The left flank of a quadcopter's body needs a cover for its electronics, removable upward by hand once the top deck is off. From the motors' midpoint (x left, y rearward, z up from the lower deck, mm) it has a 3.5 post, 24 tall, at (10.3, -28.8) to hold on to, and at the tail a fork 6 high whose two ribs stand 1.12 apart about (9.7, 27.8). The upper deck lies at z = 24, circuit boards reach x = 20.8 at y = 0, and propellers of 31.7 radius turn about (47, ±35.5) from z = 11.5 to 17. Three 1.3 motor leads side by side enter along the deck near y = -7 and again near y = 8; landings at five times gravity load the 2.6 g cover only by its own weight, some 0.13 N, and our printers take no soft plastic. 300 a year.

The cover carries almost nothing, so it is a 1.2 mm PETG skin, printed standing on its lower edge. That way the sleeve for the post comes out round.

The skin runs close along the body and bulges to about x = 26 in the middle, where the boards' corner needs room. Front and rear stay narrow for the propellers; the nearest point, the sleeve, clears the front disc by 2.6 mm.

Rigid plastic can't stretch over the post. The 6 mm sleeve is therefore bored 4.1 mm, with three ribs that leave 3.42 mm between their crests and crush slightly on the 3.5 mm post. A lead-in at each end starts it. The plain tail of the skin pushes into the fork, so no screw is needed.

Two arches 2.8 mm high in the lower edge let the motor leads in.

The part in build123d (millimetres):

```python
"""Left cover. The belly clears the corner of the diamond stack. It slides up out of the tail mount's fork and off its standoff once the top plate is off."""

import math
from build123d import *

STANDOFF_D = 3.5
STANDOFF_L = 24
FRONT_POST = (10.3, -28.8)
SLEEVE_D, SLEEVE_H, SKIN = 6, STANDOFF_L, 1.2
RIBS, RIB_W, RIB_PLAY, RIB_CRUSH, LEAD_IN = 3, 0.9, 0.3, 0.04, 0.3  # a bore grips by crush ribs: count, width, room between them, their bite, and its chamfer
COVER_X, COVER_TUCK_X, COVER_END_Y = 13.2, 10.3, 29
BELLY = [(0, 27.4, -13.5), (6, 26.4, -16), (12, 25.5, -17.5), (18, 24.7, -17.5), (24, 20.6, -13)]  # height, x of the crest's corner, y where the belly starts
CREST_Y, CREST_R, BELLY_END_Y = 1.2, 4, 24
COVER_SIDE = [(-29, 0), (-25.8, 0), (-25.8, 3), (-22.3, 3), (-21, 0), (-13, 0), (-10, 2.8), (-3.6, 2.8), (-1.6, 0), (3, 0), (4.6, 2.8), (12, 2.8), (14, 0), (COVER_END_Y, 0),
              (COVER_END_Y, 18.5), (23, 18.5), (17, 23.3), (-11.5, 23.3), (-11.5, SLEEVE_H), (-20, SLEEVE_H), (-22.3, 22.6), (-22.3, 20.6), (-25.8, 20.6), (-25.8, SLEEVE_H), (-29, SLEEVE_H)]  # y, height
LOW = (Align.CENTER, Align.CENTER, Align.MIN)


def outline(corners):
    """A face from corners (x, y, radius)."""
    points, bends = [Vector(c[:2]) for c in corners], []
    for before, point, after, (_, _, radius) in zip(points[-1:] + points, points, points[1:] + points[:1], corners):
        back, on = (before - point).normalized(), (after - point).normalized()
        half = math.radians(back.get_angle(on)) / 2
        bends.append([point + back * (radius / math.tan(half)), point + (back + on).normalized() * (radius / math.sin(half) - radius), point + on * (radius / math.tan(half))] if radius else [point])
    arcs = [Edge.make_three_point_arc(*bend) for bend in bends if len(bend) == 3]
    face = Face(Wire([*arcs, *[Edge.make_line(a[-1], b[0]) for a, b in zip(bends, bends[1:] + bends[:1])]]))
    return face if face.normal_at().Z > 0 else -face


def turned(profile):
    """A solid of revolution about Z from corners (radius, z)."""
    with BuildPart(mode=Mode.PRIVATE) as solid:
        with BuildSketch(Plane.XZ) as section:
            Polygon(*profile, align=None)
        revolve(section.sketch, Axis.Z)
    return solid.part


def ribbed_bore(d, low, high):
    """A bore along Z that grips a rod of diameter d by its crush ribs, with a lead-in at each end."""
    r, crest = d / 2 + RIB_PLAY, d / 2 - RIB_CRUSH
    with BuildPart(mode=Mode.PRIVATE) as bore:
        with BuildSketch(Plane.XY.offset(low)) as section:
            Circle(r)
            with PolarLocations(r, RIBS):
                Rectangle(r, RIB_W, mode=Mode.SUBTRACT)
            Circle(crest)
        extrude(section.sketch, amount=high - low)
        for end, way in ((low, 1), (high, -1)):
            add(turned([(0, end), (r + LEAD_IN, end), (crest - LEAD_IN, end + way * 3 * LEAD_IN), (0, end + way * 3 * LEAD_IN)][::way]))
    return bore.part


def belly(inset):
    """The body that a side cover wraps, less inset."""
    with BuildPart(mode=Mode.PRIVATE) as body:
        for z, crest, start in BELLY:
            with BuildSketch(Plane.XY.offset(z)):
                add(outline([(0, -35, 0), (COVER_X, -35, 0), (COVER_X, start, 12), (crest, CREST_Y, CREST_R), (COVER_TUCK_X, BELLY_END_Y, 8), (COVER_TUCK_X, 35, 0), (0, 35, 0)]))
                if inset:
                    offset(amount=-inset, kind=Kind.INTERSECTION)
        loft()
    return body.part


sleeve_bore = ribbed_bore(STANDOFF_D, 0, SLEEVE_H)
with BuildPart() as cover:
    add(belly(0))
    add(belly(SKIN), mode=Mode.SUBTRACT)
    with BuildSketch(Plane.YZ.offset(5)):
        Polygon(*COVER_SIDE, align=None)
    extrude(amount=30, mode=Mode.INTERSECT)
    with Locations(FRONT_POST):
        Cylinder(SLEEVE_D / 2, SLEEVE_H, align=LOW)
        add(sleeve_bore, mode=Mode.SUBTRACT)

result = cover.part
```
